- Keeps spilt drinks and dropped things off the top of one gearbox, over which people board. Its breather must stay dry but open.
- Datum: gearbox output shaft and mid-plane; x outward, y across, z up.
- Gearbox: rounded top, highest at z 85 and down to z 78 at y ±46; breather at x 52. Front pads at x 100, with M10 bolts at y ±68, z 40. Lugs at z 78 carry loose rubber buffers, 20 mm high with M5 inserts, at x 35, y ±65.
- A screw with a 20 mm washer stands at x −69 and must stay reachable. It holds a 4.8 mm plate to the top, which narrows from 72 mm at x −85 to 32 mm at its end, x −55.
- Side plates stand 161 mm apart, inside face to inside face, and end at x 10.
- Moving parts pass above z 200 and beyond y ±96.
- The gearbox vibrates; the cover must not rattle. 100 a year.

A cover without load, made 100 times a year, doesn't repay a moulding or pressing tool. It is one 1.9 mm S235 sheet with five bends, laser cut and powder coated.

The flat top lies at z 100 on the two buffers, which stop it drumming and leave about 12 mm of air over the breather. At the front the sheet falls at 45° and then drops as an apron onto the gearbox's front pads. The two M10 bolts there hold it firmly, and two M5 screws hold it to the buffers. These only stand on their lugs, so the top is pressed down while the M10 bolts are tightened. At the back a tail slopes down by 19°, so liquid runs off either way. The tail is notched round the screw at x −69, which can be turned with the hood on. Some liquid still drips onto the gearbox, through the notch and through slots of 4 to 5 mm between the skirts and the two slopes. It lands over 60 mm from the breather, and the rounded top sheds it sideways.

The corners of the notch clear the gearbox's rounded top by about 2.5 mm. A bend 1° too steep takes 0.9 mm of that. At a slope of 21° the corners would clear by only 0.7 mm, and such a bend would let the tail rattle on the gearbox.

Two skirts close the sides. They are 158 mm apart over their outer faces, so they drop between the side plates with about 1.6 mm of room each. At 160 mm they would have only 0.6 mm, which is too little: a bend 1° too open moves a skirt's lower edge out by 0.5 mm, the powder coat on skirt and plate takes about 0.15 mm, and the two could then touch and rattle. The M10 bolts have play in their holes, so the hood is centred between the side plates before they are tightened.

CAD program (build123d, mm):

```python
"""Hood. z = 0 is the outer face of its flat top, 99.9 mm above the output shaft; x = 0 and y = 0 are the brief's."""

from math import cos, radians, tan
from build123d import *

CHEEK_T = 6.35
CLEAR = {4: 4.5, 5: 5.5, 6: 6.6, 8: 9, 10: 11, 12: 13, 24: 25}
BASE_TOP = 122
RISER = 26
SHAFT_HEIGHT = 132
SHAFT_U, SHAFT_Z = 682, BASE_TOP + CHEEK_T + RISER + SHAFT_HEIGHT
GEAR_HALF = 82.5
GEAR_FRONT = 100
GEAR_SHOULDER = 72
FRONT_BOLT_V = 68
FRONT_BOLT_ZS = (196, 326)
HOOD_T, HOOD_R, HOOD_HALF, HOOD_TOP_U, HOOD_SLOPES = 1.9, 2, 79, (662, 762), (19, 45)
HOOD_TAIL, HOOD_NOTCH, HOOD_APRON_Z, HOOD_SKIRT_Z, HOOD_STEP_U = 54, (46, 18, 27), 312, 356, 696
HOOD_SCREW = (717, 65)
BUFFER = (15, 20)
GEAR_LUG_Z = SHAFT_Z + GEAR_SHOULDER + 6
HOOD_Z = GEAR_LUG_Z + BUFFER[1] + HOOD_T


def setback(reach, angle):
    return reach * tan(radians(angle / 2))


def both(points):
    """The points and their mirror images across the x axis, in order round an outline."""
    return [*points, *((p[0], -p[1], *p[2:]) for p in reversed(points) if p[1])]


def outline(points):
    """A polygon; a third number rounds that corner."""
    flat = [p[:2] for p in points]
    if sum(a[0] * b[1] - a[1] * b[0] for a, b in zip(flat, flat[1:] + flat[:1])) < 0:
        flat.reverse()
    with BuildSketch() as s:
        Polygon(*flat, align=None)
        for x, y, r in (p for p in points if len(p) > 2):
            fillet(s.vertices().sort_by_distance((x, y, 0))[0], r)
    return s.sketch


def fold(face, a, b, angle, t, r):
    """The bend of a sheet that lies from 0 to t on face, along a to b with the flange on the left; and the flange's plane, which carries on in the same coordinates."""
    hinge = t + r if angle > 0 else -r
    start, end = (face.from_local_coords((*p, hinge)) for p in (a, b))
    axis = Axis(start, end - start) if angle > 0 else Axis(end, start - end)
    edge = Face(Wire.make_polygon([face.from_local_coords(p) for p in ((*a, 0), (*b, 0), (*b, t), (*a, t))]))
    origin = axis.position + (face.origin - axis.position).rotate(Axis((0, 0, 0), axis.direction), abs(angle))
    x_dir, z_dir = (d.rotate(Axis((0, 0, 0), axis.direction), abs(angle)) for d in (face.x_dir, face.z_dir))
    return Solid.revolve(edge, abs(angle), axis), Plane(origin, x_dir, z_dir)


top = Plane((-SHAFT_U, 0, 0), x_dir=(1, 0, 0), z_dir=(0, 0, -1))
reach, (fall, drop), nose = HOOD_T + HOOD_R, HOOD_SLOPES, SHAFT_U + GEAR_FRONT + HOOD_T
back, front, side = HOOD_TOP_U[0] + setback(reach, fall), HOOD_TOP_U[1] - setback(reach, drop), HOOD_HALF - reach
half, relief = side - 2, 2
brow = front + (nose - HOOD_TOP_U[1]) / cos(radians(drop)) - 2 * setback(reach, drop)
brow_z = HOOD_Z - (nose - HOOD_TOP_U[1]) * tan(radians(drop))
down_apron = lambda z: brow + brow_z - z - setback(reach, 90 - drop)
down_skirt = lambda z: side + HOOD_Z - z - reach
with BuildPart() as p:
    with BuildSketch(top):
        add(outline(both([(front, half), (front - relief, half), (front - relief, side), (back + relief, side), (back + relief, half), (back, half)])))
        with Locations(*both([HOOD_SCREW])):
            Circle(CLEAR[5] / 2, mode=Mode.SUBTRACT)
    extrude(amount=HOOD_T)
    # tail, notched round the screw at x -69 and the plate under it
    bend, tail = fold(top, (back, -half), (back, half), fall, HOOD_T, HOOD_R)
    add(bend)
    mouth, floor, depth = HOOD_NOTCH
    with BuildSketch(tail):
        add(outline(both([(back, half), (back - HOOD_TAIL, half, 3), (back - HOOD_TAIL, mouth, 3), (back - HOOD_TAIL + depth, floor, 5)])))
    extrude(amount=HOOD_T)
    # brow, and the apron on the gearbox's upper pads
    bend, flange = fold(top, (front, half), (front, -half), drop, HOOD_T, HOOD_R)
    add(bend)
    with BuildSketch(flange):
        add(outline(both([(front, half), (brow, half)])))
    extrude(amount=HOOD_T)
    bend, apron = fold(flange, (brow, half), (brow, -half), 90 - drop, HOOD_T, HOOD_R)
    add(bend)
    with BuildSketch(apron):
        add(outline(both([(brow, half), (brow + 4, half), (brow + 14, GEAR_HALF, 5), (down_apron(HOOD_APRON_Z), GEAR_HALF, 5)])))
        with Locations(*both([(down_apron(FRONT_BOLT_ZS[1]), FRONT_BOLT_V)])):
            Circle(CLEAR[10] / 2, mode=Mode.SUBTRACT)
    extrude(amount=HOOD_T)
    # skirts
    eave, sill = side + relief, down_skirt(GEAR_LUG_Z + 1.5)
    rear = back - HOOD_TAIL * cos(radians(fall))
    corners = [(back + relief, side), (front - relief, side), (front - relief, eave), (front, eave), (front + (sill - eave) / tan(radians(drop)), sill), (HOOD_STEP_U, sill),
               (HOOD_STEP_U, down_skirt(HOOD_SKIRT_Z), 3), (rear, down_skirt(HOOD_SKIRT_Z), 3), (rear, eave + (back - rear) * tan(radians(fall)) - 5), (back - 14, eave), (back + relief, eave)]
    for k in (1, -1):
        sided = [(u, k * v, *r) for u, v, *r in corners]
        bend, skirt = fold(top, *sided[:2][::k], 90, HOOD_T, HOOD_R)
        add(bend)
        with BuildSketch(skirt):
            add(outline(sided))
        extrude(amount=HOOD_T)

result = p.part
```
